A cap on each end of a servo motor's stator stack keeps the coils off the steel. Heights are measured from the stack's end face.

- Stack: 39.5 mm bore, twelve teeth 5.8 mm wide, slots from radius 21.6 to 35.8 mm with 2.2 mm mouths. One tooth lies at 0°. Two 1.6 mm holes at radius 37.1 mm, at 0° and 180°, locate the cap.
- A folded liner passes through each slot and the cap, to a height of 3 mm.
- Coils are needle wound over cap and tooth, between radii 22.1 and 34.5 mm. They rise to 4.8 mm at the inner end and 8.2 mm at the outer, and must not slip into the bore, where a 38.5 mm rotor turns.
- At the rear, a circuit board lies at 9.5 mm, with 1.6 mm holes at radius 37.1 mm, at 30°, 150° and 270°.
- The surrounding bore is at least 79 mm. A 3 mm dowel stands in it at 270°, with its tip at radius 38.2 mm, and the front cap must pass it as the stator goes in from the rear.
- The winding can reach 140 °C. 24,000 caps a year.

The cap must stay stiff under wound wire at 140 °C, so it is moulded in PPS-GF40. It parts at the face that lies on the stack, and everything that stands up has draft.

The base is 3 mm thick and repeats the stack's slots, so the liners run straight through. It starts at radius 20.05 mm, 0.8 mm clear of the rotor.

On each tooth a guard rises to 6 mm, 1.2 mm above the coil's inner end, and keeps the wire out of the bore. Around the outside a fence, 1.8 mm thick at its foot, rises to 9.5 mm. It stands just outside the coils and carries the board 1.3 mm above the highest turn.

Three 1.4 mm pegs on the fence locate the board, and two underneath locate the cap on the stack. The outside is 76 mm, which leaves at least 1.5 mm to the bore but only 0.2 mm to the dowel's tip as the front cap passes it; the play of the pegs in the stack can take 0.1 mm of that, so the outside must not grow. One shape serves both ends, so one mould is enough.

The model, in build123d:

```python
"""End insulator. Covers one end of the stack, on two pegs. Guards keep the coils out of the bore; the fence carries the board on three more."""

from math import cos, radians, sin, tan
from build123d import *

CORE_D = 32
MAGNET_T = 3
BAND_T = 0.25
AIR_GAP = 0.5
TEETH = 12
STATOR_BORE = CORE_D + 2 * (MAGNET_T + BAND_T + AIR_GAP)
TOOTH_W, SLOT_MOUTH, SLOT_NECK, SLOT_START, SLOT_FLOOR, SLOT_CORNER = 5.8, 2.2, 20.7, 21.6, 35.8, 0.8
INSULATOR_T, INSULATOR_D, GUARD_R, GUARD_T, GUARD_H, FENCE_R, FENCE_H = 3, 76, 20.9, 1.2, 6, 36.2, 9.5
PEGS = 3
PEG_D = 1.4
PEG_H = 2
PEG_R = 37.1


def polar(r, angle):
    return r * cos(radians(angle)), r * sin(radians(angle))


def lean(depth, angle):
    """How far a drafted wall moves over that depth."""
    return depth * tan(radians(angle))


def outline(points, plane=Plane.XY):
    """A sketch through (x, y) corners; a third number rounds that corner."""
    with BuildSketch() as sketch:
        with BuildLine():
            Polyline([p[:2] for p in points], close=True)
        make_face()
        for x, y, *radius in points:
            if radius:
                fillet(sketch.vertices().sort_by_distance((x, y, 0))[0], radius[0])
    face = sketch.face()
    return plane * (face if face.normal_at().Z > 0 else -face)


def section(points):
    """A sketch of (radius, z) corners, to revolve about Z."""
    return outline(points, Plane.XZ)


TOOTH_ANGLE = 360 / TEETH
PEG_PLACES = [polar(PEG_R, 30 + k * 360 / PEGS) for k in range(PEGS)]
STACK_PEGS = [(PEG_R, 0), (-PEG_R, 0)]


def slot_half(s):
    """Half the slot's width at s from the axis: the teeth have parallel sides."""
    return lean(s, TOOTH_ANGLE / 2) - TOOTH_W / 2 / cos(radians(TOOTH_ANGLE / 2))


SLOT_SIDE = [(SLOT_NECK, SLOT_MOUTH / 2), (SLOT_START, slot_half(SLOT_START), SLOT_CORNER), (SLOT_FLOOR, slot_half(SLOT_FLOOR), SLOT_CORNER)]


def slot_outline(mouth=True):
    """One slot along +X, with or without its mouth."""
    half = [(STATOR_BORE / 2 - 1, SLOT_MOUTH / 2), *SLOT_SIDE] if mouth else SLOT_SIDE
    return outline([*((x, -y, *r) for x, y, *r in half), *reversed(half)])


def slotted_ring(outer, inner):
    with BuildSketch() as sketch:
        Circle(outer / 2)
        Circle(inner / 2, mode=Mode.SUBTRACT)
        with PolarLocations(0, TEETH, start_angle=TOOTH_ANGLE / 2):
            add(slot_outline(), mode=Mode.SUBTRACT)
    return sketch.face()


inner, outer = STATOR_BORE / 2 + 0.3, INSULATOR_D / 2
with BuildPart() as insulator:
    extrude(slotted_ring(INSULATOR_D, 2 * inner), amount=INSULATOR_T)
    with BuildSketch(Plane.XY.offset(INSULATOR_T)):
        with PolarLocations(GUARD_R, TEETH):
            RectangleRounded(GUARD_T, TOOTH_W, 0.3)
    extrude(amount=GUARD_H - INSULATOR_T, taper=1.5)
    revolve(section([(FENCE_R, INSULATOR_T), (outer, INSULATOR_T), (outer - 0.15, FENCE_H), (FENCE_R + 0.15, FENCE_H)]), Axis.Z)
    for z, places, way in ((FENCE_H, PEG_PLACES, 1), (0, STACK_PEGS, -1)):
        with BuildSketch(Plane.XY.offset(z)):
            with Locations(places):
                Circle(PEG_D / 2)
        extrude(amount=way * PEG_H, taper=1)

result = insulator.part
```
